Four fingers of a child's prosthetic hand hinge in this block. Datum: the knuckle axis at mid-width; x rearward, z up.

- One M3 axle carries all four. The fingers' tongues are 4.5 mm thick, at 7.5 and 22.5 mm to each side. A tongue's end is square above, 5.5 mm from the axis, with its corner at 7.6 mm; its palm edge is 5.5 mm below the axis.
- Each finger swings from 0 to 90° and must stop at both ends.
- Side bars stand 28 mm to each side. Each has a recess centred at x = 6.5, 5.15 mm wide and 2.3 mm deep, up to z = 4.8 and open below.
- Behind, hinge arms start at x = 10.5.
- A 1 mm closing cord leaves each finger 3.7 mm below the axis and goes on to a shell edge near x = 17, z = 15. Its lever here must exceed the 3.2 mm of the next joint. It can pull 71 N.
- A 1.5 mm return elastic runs straight back, 3.7 mm above the axis, to a knot.
- 40 blocks a year.

Stops, cord ways and hinges all meet here, and printing is the process that gives curved channels without a tool. The block is solid PLA, printed on its underside so that the layers run along the cheeks.

Four slots, 4.9 mm wide, leave 0.4 mm of play. Each slot's floor lies 5.5 mm behind the axis, so the tongue's square end meets it at straight and its palm edge at 90°. A raised roof covers the slots, hollowed to 7.9 mm radius so that the tongue's corner passes.

The cord enters 5 mm below the axis. With 3.7 mm on the finger's side, that gives a mean lever of about 4.4 mm. Its channel turns upward on a 4.6 mm radius and leans 20° aside, which leaves about 1.2 mm of wall to the elastic's passage. The mouth above is flared where the cord turns toward the shell.

A tenon at each end, 5 mm wide and 2 mm long, sits in the side bar's recess and takes the turning load off the axle. The axle hole and the straight part of each cord's channel are drilled smooth.

The part in FreeCAD (millimetres):

```python
"""Knuckle block. Four slots on one axle. A tenon at each end sits in the side bar, and keeps the block from turning. The thumb turns in a lug on the side bar at -y."""

import math
import FreeCAD as App
import Part
from FreeCAD import Vector

PIVOT_HOLE = 3.2
PASSAGE = 1.8  # for cord and elastic
LEAD_IN = 0.4
FINGER_PITCH = 15
FINGER_DEPTH = 11
NOSE = FINGER_DEPTH / 2  # from a pivot to the end of its tongue and to the floor of its slot
TONGUE = 4.5
SLOT = TONGUE + 0.4
SHEAVE = 2.8  # radius that the elastic turns on
CORD_OFFSET = SHEAVE + PASSAGE / 2
HAND_WIDTH = 66
BAR_THICK = 5
BAR_Y = HAND_WIDTH / 2 - BAR_THICK  # inner faces
BLOCK_REAR = 10
TENON_X = 6.5
TENON_WIDTH = 5
TENON_HEIGHT = 10
TENON_LENGTH = 2
ROOF_FRONT, ROOF_REAR, ROOF_TOP, ROOF_BLEND = -2.5, 5, 8.8, 1.8
ROOF_RADIUS = 7.9  # room for the stop corner
CHANNEL_MOUTH, CHANNEL_RADIUS, CHANNEL_LEAN = 5, 4.6, 20  # the cord enters below the pivot and climbs past the elastic
FLARE_FROM, FLARE = 9.4, 0.9  # the channel opens out where a finger's cord turns toward the shell
FINGER_Y = [(k - 1.5) * FINGER_PITCH for k in range(4)]
FINGER_LEAN = [1, 1, -1, -1]  # index, middle, ring, little


def slot_mouth():
    """The lead-in of a slot that opens toward -x, one nose from its pivot, and those of the pivot hole in its two walls."""
    front = -NOSE - LEAD_IN
    rear = front + 4 * LEAD_IN
    wide = SLOT / 2 + 2 * LEAD_IN
    narrow = wide - 4 * LEAD_IN / math.tan(math.radians(60))
    z = -NOSE - 1
    outline = Part.makePolygon([
        Vector(front, -wide, z),
        Vector(rear, -narrow, z),
        Vector(rear, narrow, z),
        Vector(front, wide, z),
        Vector(front, -wide, z),
    ])
    mouth = [Part.Face(outline).extrude(Vector(0, 0, 2 * (NOSE + 1)))]
    height = 2 * LEAD_IN + 0.2
    for side in (-1, 1):
        mouth.append(Part.makeCone(
            PIVOT_HOLE / 2 + 2 * LEAD_IN + 0.1, PIVOT_HOLE / 2 - 0.1, height,
            Vector(0, side * (SLOT / 2 - height / 2), 0), Vector(0, side, 0)))
    return mouth


def channel_place(lean):
    """The plane of the cord's channel behind a knuckle: from its mouth it turns up and leans aside."""
    return App.Placement(Vector(NOSE, 0, -CHANNEL_MOUTH), App.Rotation(Vector(1, 0, 0), -lean * CHANNEL_LEAN))


def elastic_place():
    """The elastic's passage behind a knuckle, from the floor of the slot along z."""
    return App.Placement(Vector(NOSE, 0, CORD_OFFSET), App.Rotation(Vector(0, 1, 0), 90))


def finger_channel():
    """The way of a finger's cord through the block, flared where it turns toward the shell"""
    center = Vector(-CHANNEL_RADIUS / 2, 0, CHANNEL_RADIUS * math.cos(math.pi / 6))
    turn_end = center + Vector(CHANNEL_RADIUS, 0, 0)
    section = Part.Face(Part.Wire(Part.makeCircle(PASSAGE / 2, turn_end, Vector(0, 0, 1))))
    turn = section.revolve(center, Vector(0, 1, 0), 80)
    rise = Part.makeCylinder(PASSAGE / 2, FINGER_DEPTH, turn_end)
    flare = Part.makeCone(PASSAGE / 2 - 0.1, PASSAGE / 2 + FLARE, 3 * FLARE, Vector(CHANNEL_RADIUS / 2, 0, FLARE_FROM))
    return turn.multiFuse([rise, flare])


def knuckle_socket(lean):
    """What is cut away for one knuckle: the slot, whose floor is the stop at both ends, and the ways for cord and elastic."""
    y = -SLOT / 2
    floor_top = Vector(NOSE, y, math.sqrt(ROOF_RADIUS**2 - NOSE**2))
    roof_mid = Vector(NOSE / 2, y, math.sqrt(ROOF_RADIUS**2 - (NOSE / 2)**2))
    roof_end = Vector(0, y, ROOF_RADIUS)
    lines = Part.makePolygon([
        roof_end,
        Vector(-2 * NOSE, y, ROOF_RADIUS),
        Vector(-2 * NOSE, y, -2 * NOSE),
        Vector(NOSE, y, -2 * NOSE),
        floor_top,
    ])
    roof = Part.Arc(floor_top, roof_mid, roof_end).toShape()
    slot = Part.Face(Part.Wire(lines.Edges + [roof])).extrude(Vector(0, SLOT, 0))
    channel = finger_channel().transformed(channel_place(lean).toMatrix())
    elastic = Part.makeCylinder(PASSAGE / 2, BLOCK_REAR + BAR_THICK, Vector(0, 0, -1))
    elastic = elastic.transformed(elastic_place().toMatrix())
    return slot.multiFuse(slot_mouth() + [channel, elastic]).removeSplitter()


sockets = [knuckle_socket(lean).translated(Vector(0, y, 0)) for y, lean in zip(FINGER_Y, FINGER_LEAN)]

nose_top = Vector(ROOF_FRONT, -BAR_Y, math.sqrt(NOSE**2 - ROOF_FRONT**2))
nose_bottom = Vector(0, -BAR_Y, -NOSE)
lines = Part.makePolygon([
    nose_bottom,
    Vector(BLOCK_REAR, -BAR_Y, -NOSE),
    Vector(BLOCK_REAR, -BAR_Y, NOSE),
    Vector(ROOF_REAR + ROOF_BLEND, -BAR_Y, NOSE),
    Vector(ROOF_REAR, -BAR_Y, NOSE + ROOF_BLEND),
    Vector(ROOF_REAR, -BAR_Y, ROOF_TOP),
    Vector(ROOF_FRONT, -BAR_Y, ROOF_TOP),
    nose_top,
])
nose = Part.Arc(nose_top, Vector(-NOSE, -BAR_Y, 0), nose_bottom).toShape()
block = Part.Face(Part.Wire(lines.Edges + [nose])).extrude(Vector(0, 2 * BAR_Y, 0))

tenon_end = BAR_Y + TENON_LENGTH
tenon = Part.makeBox(TENON_WIDTH, 2 * tenon_end, TENON_HEIGHT, Vector(TENON_X - TENON_WIDTH / 2, -tenon_end, -NOSE))
ends = [e for e in tenon.Edges if e.BoundBox.ZLength > TENON_HEIGHT / 2]
tenon = tenon.makeChamfer(LEAD_IN, ends)
block = block.fuse(tenon).removeSplitter()

for socket in sockets:
    block = block.cut(socket)

hole = Part.makeCylinder(PIVOT_HOLE / 2, HAND_WIDTH, Vector(0, -BAR_Y, 0), Vector(0, 1, 0))
sink_radius = PIVOT_HOLE / 2 + LEAD_IN
sink = Part.makeCone(sink_radius, 0, sink_radius, Vector(0, -BAR_Y, 0), Vector(0, 1, 0))
block = block.cut(hole.fuse(sink))

result = block.removeSplitter()
Part.show(result)
```
